Above each wheel of a steerable robot base, two level plates join the wheel's upright guides to the kingpin that steers it. From the midpoint between the guides, with x along the wheel and y outward, 19 mm bushes pass through at x = ±78 mm, each with a 30 mm square flange on two M4 screws. The kingpin is 10 mm across and stands at (27, −26), with a 36 mm hub on three M4 screws on a 28 mm circle; 6 mm tie-rod ends pass at (54, 11) and (−19, 4). Steering counts clockwise, seen from above. A fixed wall lies 34 mm inboard of the kingpin. At one corner it runs from there toward −x and must stop the plate flat at −2° of steering; at the other it runs toward +x and must stop it at 27°. Each guide's spring can push with 180 N. Twenty of this hand are needed a year.

The far spring acts 87 mm from the edge of the kingpin's hub. At 180 N that is 15.7 N m, or about 230 MPa if one plate takes it alone. I therefore use S355 sheet, 2.28 mm thick, laser-cut and folded once.

A 10 mm lip along the outer edge makes the section about seven times as stiff as flat sheet.

The back edge is the steering stop. It has two straight lands, each 18 mm long and drawn as the wall lies at −2° and at 27°, so that an edge and not a corner meets the wall. No separate stop is needed.

The bush holes are 19.2 mm, a little larger than the bushes. The flange screws go into M4 threads cut straight in the sheet, about three turns deep, because nothing pulls on them: the springs press the lower plate's flanges on, and the rubber buffers that end the wheel's downward travel press on the upper plate's.

The model, in CadQuery:

```python
"""Guide plate A."""

import math
import cadquery as cq

SHEET = 2.28
CLEAR = {3: 3.4, 4: 4.5, 5: 5.5, 6: 6.6}
SHAFT = 10
TRAIL, SCRUB = 27, 26  # the wheel's centre from its kingpin: toward the middle, and outward
TOE, TOE_OVERRUN = 25, 2  # the hard stops lie so far outside the working range
LIP = 10
GUIDE_U = 78
GUIDE_PLATE_L, GUIDE_PLATE_V, GUIDE_PLATE_SIDE = 186, 23, -19
STOP_LAND = (14, 32)  # where the back edge meets the fixed wall, measured along the wall from the kingpin
BUSH_D = 19
BUSH_PCD = 29
BUSH_TAP = 4
TIE_RODS = [(54, 11), (-19, 4)]
TIE_HOLE_D = 6.3
KING_HUB_PCD = 28
END_PLATE_Y = -34
SIDES = (-1, 1)


def polar(radius, angle):
    return (radius * math.cos(math.radians(angle)), radius * math.sin(math.radians(angle)))


def ring(pcd, count, start=0):
    return [polar(pcd / 2, start + 360 * k / count) for k in range(count)]


BUSH_SCREWS = [(s * (GUIDE_U + x), y) for s in SIDES for x, y in ring(BUSH_PCD, 2, 135)]
KING_HUB_SCREWS = [(TRAIL + x, y - SCRUB) for x, y in ring(KING_HUB_PCD, 3, 90)]


def stop_land(side, toe):
    """The ends of the land that lies on the fixed wall at this steering angle; side is the way along x that the wall runs."""
    c, s = polar(1, toe)
    return [
        (TRAIL + side * x * c - END_PLATE_Y * s, -SCRUB + side * x * s + END_PLATE_Y * c)
        for x in STOP_LAND[::side]
    ]


def make_guide_plate_a():
    end, inner = GUIDE_PLATE_L / 2, GUIDE_PLATE_V - SHEET
    back = stop_land(-1, -TOE_OVERRUN) + stop_land(1, TOE + TOE_OVERRUN)

    # The folded sheet, with an inside radius of one thickness
    folded = (
        cq.Workplane("YZ")
        .polyline([
            (GUIDE_PLATE_SIDE, 0),
            (GUIDE_PLATE_V, 0),
            (GUIDE_PLATE_V, LIP),
            (inner, LIP),
            (inner, SHEET),
            (GUIDE_PLATE_SIDE, SHEET),
        ])
        .close()
        .extrude(end, both=True)
        .edges(cq.selectors.NearestToPointSelector((0, inner, SHEET)))
        .fillet(SHEET)
        .edges(cq.selectors.NearestToPointSelector((0, GUIDE_PLATE_V, 0)))
        .fillet(2 * SHEET)
    )
    tail = (
        cq.Workplane("XY")
        .polyline([(-end, GUIDE_PLATE_SIDE), *back, (end, GUIDE_PLATE_SIDE)])
        .close()
        .extrude(SHEET)
    )
    return (
        folded.union(tail)
        .copyWorkplane(cq.Workplane("XY", origin=(0, 0, SHEET)))
        .pushPoints([(s * GUIDE_U, 0) for s in SIDES])
        .hole(BUSH_D + 0.2)
        .pushPoints(TIE_RODS)
        .hole(TIE_HOLE_D)
        .pushPoints([(TRAIL, -SCRUB)])
        .hole(SHAFT + 0.4)
        .pushPoints(KING_HUB_SCREWS)
        .hole(CLEAR[4])
        .pushPoints(BUSH_SCREWS)
        .hole(BUSH_TAP)
    )


result = make_guide_plate_a()
```
